The wheels of a small robot have a body of glass-filled nylon, injection-moulded, with a 3 mm web. Nylon would wear under the drive key, so a separate core is wanted between axle and body. 2,000 a year.

Measured outboard from the wheel's mid-plane:
1. Axle 12 mm across, with a key 4 x 4 x 10 whose top stands 7.5 mm from the axis.
2. A spacer ring, 16 mm across, bears on the core at 5; a 15 mm washer clamps it at 16.
3. The nylon web lies from 10 to 13 and may thicken to 6 mm round the core.
4. Up to 7, stay within 26 mm diameter: fixed screw heads lie outside that.
5. Peak torque is 3 N m both ways, with a wheel load of 100 N. The body must neither turn nor slide on the core.

At 3 N m the key presses with 3 / 0.00675 = 444 N. Its straight part bears over about 6 x 1.5 mm, which is 49 MPa: easy for steel, but too much for nylon under constant reversals. So the core is free-cutting steel, turned and reamed to 12 mm, with a broached keyway.

The boss is 22 mm across and 11 long, from 5 to 16, so spacer and washer clamp steel and not plastic. That leaves 3.2 mm over the keyway and clears the screw heads.

For the body I add a flange 39 mm across and 2 thick in the middle of the web, with six 5 mm holes on a 30 mm circle. The nylon is moulded round it and through the holes. Each plug takes 3,000 / 15 / 6 = 33 N, or 1.7 MPa in shear, and the flange stops the body from sliding along.

CAD program (CadQuery, mm):

```python
"""Hub insert."""

import cadquery as cq

TRACK = 260
WHEEL_BEARING = (12, 28, 8)
HUB_X = 135
HUB_L = 11
KEY = 4

HUB_FOOT = HUB_X - TRACK / 2
KEYWAY_R = WHEEL_BEARING[0] / 2 + 1.8
WEB_Z, INSERT_HOLE = 11.5, 5

# the key bears on steel; the wheel is moulded round the flange and through its holes
flange = (
    cq.Workplane("XY", origin=(0, 0, WEB_Z - 1))
    .circle(39 / 2)
    .extrude(2)
)
bore = (
    cq.Workplane("XY", origin=(0, 0, HUB_FOOT))
    .circle(WHEEL_BEARING[0] / 2)
    .extrude(HUB_L)
)
flange_holes = (
    cq.Workplane("XY", origin=(0, 0, HUB_FOOT))
    .polarArray(30 / 2, 30, 360, 6)
    .circle(INSERT_HOLE / 2)
    .extrude(HUB_L)
)
keyway = (
    cq.Workplane("XY", origin=(0, 0, HUB_FOOT))
    .center(KEYWAY_R / 2, 0)
    .rect(KEYWAY_R, KEY)
    .extrude(HUB_L)
)

result = (
    cq.Workplane("XY", origin=(0, 0, HUB_FOOT))
    .circle(22 / 2)
    .extrude(HUB_L)
    .union(flange)
    .cut(bore)
    .cut(flange_holes)
    .cut(keyway)
)
```
